- The slim front end of a tightening spindle: it supports the output, holds in the grease and centres the spindle in its station plate.
- Datum: inner face of the aluminium gear housing, forward positive. The housing has an 18.2 mm seat to 21.6 mm, then a 16 mm hole to its front face at 28.7 mm.
- The plate beyond has a 16 mm bore.
- Inside turns a 13 mm shaft, continued by a 13 mm tube to 95.7 mm.
- A needle cage, 13 x 16 x 14 mm without an outer ring, runs at 0.3 to 14.3 mm under 1,020 N. A lip seal, 13 x 16 x 3 mm, and a 1.2 mm guide washer follow.
- A plain bush, 14.44 mm outside and 8 mm long, supports the tube's front end and needs oil now and then.
- Required: 1,000 a year.

The needles run directly in this part, because a separate outer ring would widen the nose. That calls for a hard bore, so the sleeve is turned from 16MnCr5, case-hardened and ground.

The head is 18.23 mm, pressed 0.03 mm tight into the housing from inside. Its step against the 16 mm hole keeps it from being pulled out forwards. The rest is 15.97 mm and fits the plate's bore as a pilot.

One 16.02 mm bore, 18.5 mm deep, takes needle cage, washer and seal, so race and seal seat are ground in one setting. The seal rests on the step down to 13.5 mm, which clears the turning tube by 0.25 mm.

At the front a 14.4 mm seat holds the bush, with 0.8 mm of wall round it. Four 2 mm oil holes, 72 mm from the rear, lead into the gap behind the bush. The total length of 96.2 mm supports the tube right to its end.

The part in CadQuery (millimetres):

```python
"""Nose sleeve."""

import cadquery as cq

EDGE = 0.3  # lead-in chamfer
RACE_PLAY = 0.02
OUTPUT_CAGE = (13, 16 + RACE_PLAY, 14)
SLEEVE = [(18.23, 21.6), (15.97, 74.6)]
SLEEVE_BORE = [(OUTPUT_CAGE[1], 18.5), (13.5, 69.7), (14.4, 8)]  # the needles' race with the seal's seat; the bush's seat
SLEEVE_EDGE = 0.15
OIL_HOLE_D = 2
OIL_HOLE_AT = 72

head_r, body_r = [d / 2 for d, _ in SLEEVE]
race_r, bore_r, seat_r = [d / 2 for d, _ in SLEEVE_BORE]
head_end = SLEEVE[0][1]
length = head_end + SLEEVE[1][1]
race_end = SLEEVE_BORE[0][1]
seat_start = race_end + SLEEVE_BORE[1][1]

# Radius and z around the wall: up the outside, down the bore
outside = [
    (head_r - EDGE, 0),
    (head_r, EDGE),
    (head_r, head_end - EDGE),
    (head_r - EDGE, head_end),
    (body_r, head_end),
    (body_r, length - EDGE),
    (body_r - EDGE, length),
]
bore = [
    (seat_r + SLEEVE_EDGE, length),
    (seat_r, length - SLEEVE_EDGE),
    (seat_r, seat_start),
    (bore_r + SLEEVE_EDGE, seat_start),
    (bore_r, seat_start - SLEEVE_EDGE),
    (bore_r, race_end + SLEEVE_EDGE),
    (bore_r + SLEEVE_EDGE, race_end),
    (race_r, race_end),
    (race_r, SLEEVE_EDGE),
    (race_r + SLEEVE_EDGE, 0),
]

sleeve = cq.Workplane("XZ").polyline(outside + bore).close().revolve(360, (0, 0), (0, 1))

# Oil holes, crossing on the axis
for plane in ("YZ", "XZ"):
    drill = (
        cq.Workplane(plane, origin=(0, 0, OIL_HOLE_AT))
        .circle(OIL_HOLE_D / 2)
        .extrude(2 * head_r, both=True)
    )
    sleeve = sleeve.cut(drill)

result = sleeve
```
